- Use: a thumb slider on a vacuum cleaner's grip that uncovers a bleed hole to weaken the suction. It must stay where it is left.
- Datum: the middle of its track, on the grip's centre line; x runs toward the hose, z outward.
- Track: 64.4 mm long, floor at z = 14.2. The opening is 19.8 mm wide; below it, side grooves 24.6 mm wide reach up to z = 16.2.
- Bleed hole in the floor: x = −29.2 to −14.2, 13 mm wide.
- Grip surface: 23 mm radius, its centre line curved at 280 mm.
- Felt friction pad, glued underneath: 9 × 9 mm, 6 mm thick.
- Travel: 20 mm, by thumb.
- Quantity: 100,000 a year.

The slider has to cover a 15 mm hole, clear it completely and not drift. At 44 mm long it spans x = −32 to 12 when shut, and its front edge stands at −12 when open, 2.2 mm past the hole.

It is an ABS moulding, hollow from below, with a skin of about 1.8 mm. Wings 24 mm wide and 1.6 mm thick run in the grooves and keep it from lifting out. The mould parts under them, where no finger reaches.

The pad's seat is at z = 19.4, so 6 mm of felt would reach down to 13.4, 0.8 mm below the floor. The squeezed felt pushes the wings up against the groove's roof, and that friction holds the setting without a detent.

With the slider open, the back follows the grip's curve and stands only 0.2 mm proud, so the hand hardly feels it. But the track is straight: when shut, the front edge stands 1.7 mm above the curved grip and the rear edge lies 1.3 mm below it. The hand will feel that step, which runs back along both sides for about 25 mm, so the back's front and side edges, sharp as drawn, must be rounded to a 0.8 mm radius before the part is made. Three low ridges, about 0.8 mm high, give the thumb its hold.

CAD program (CadQuery, mm):

```python
"""Air slider. Drawn open. Its back follows the grip's, with three low ridges for the thumb; the pad under it presses its wings up in their grooves."""

from math import radians, tan
import cadquery as cq

DRAFT = 0.6
GRIP_R = 23
GRIP_BENDS = ((280, 29), (70, 47))
SLIDER_ANGLE, SLIDER_L, SLIDER_HALF, SLIDER_TRAVEL = 19, 44, 9.6, 20
TRACK_Z = 14.2
WING = 12
PAD = (19, 28, -4.5, 4.5)
PAD_SEAT = 19.4
TRACK_END = (SLIDER_L + SLIDER_TRAVEL) / 2


def slope(angle):
    return tan(radians(angle))


def bar(x0, x1, y0, y1, z0, z1, draft=DRAFT, r=0):
    """A rectangle at z0 drawn to z1, narrowing by the draft."""

    def section(less):
        s = cq.Sketch().rect(x1 - x0 - 2 * less, y1 - y0 - 2 * less)
        return s.vertices().fillet(r - less).reset() if r else s

    height = z1 - z0
    top = section(height * slope(draft)).moved(cq.Location(cq.Vector(0, 0, height)))
    return (
        cq.Workplane("XY", origin=((x0 + x1) / 2, (y0 + y1) / 2, z0))
        .placeSketch(section(0), top)
        .loft(ruled=True)
    )


def grip_tube(r):
    """The grip's first bend, which the slider rides on, in the slider's frame."""
    radius, angle = GRIP_BENDS[0]
    return (
        cq.Workplane("YZ")
        .circle(r)
        .revolve(angle, (0, -radius), (1, -radius))
        .rotate((0, 0, -radius), (0, 1, -radius), -SLIDER_ANGLE)
    )


def slider_body(inset, proud):
    front, half = TRACK_END - SLIDER_L, SLIDER_HALF - inset
    return bar(front + inset, TRACK_END - inset, -half, half, TRACK_Z + 0.4, 26, 1, 1).intersect(grip_tube(GRIP_R + proud))


front = TRACK_END - SLIDER_L
body = slider_body(0, 0.2).union(bar(front, TRACK_END, -WING, WING, TRACK_Z + 0.4, TRACK_Z + 2, 0, 1))
for x in (front + 4, front + 8, front + 12):
    body = body.union(bar(x - 1.6, x + 1.6, -7, 7, 21, 25, 15).intersect(slider_body(0.5, 1)))

hollow = slider_body(1.7, -1.6).cut(bar(PAD[0] - 0.5, TRACK_END, -5, 5, PAD_SEAT, 26, -5))
result = body.cut(hollow)
```
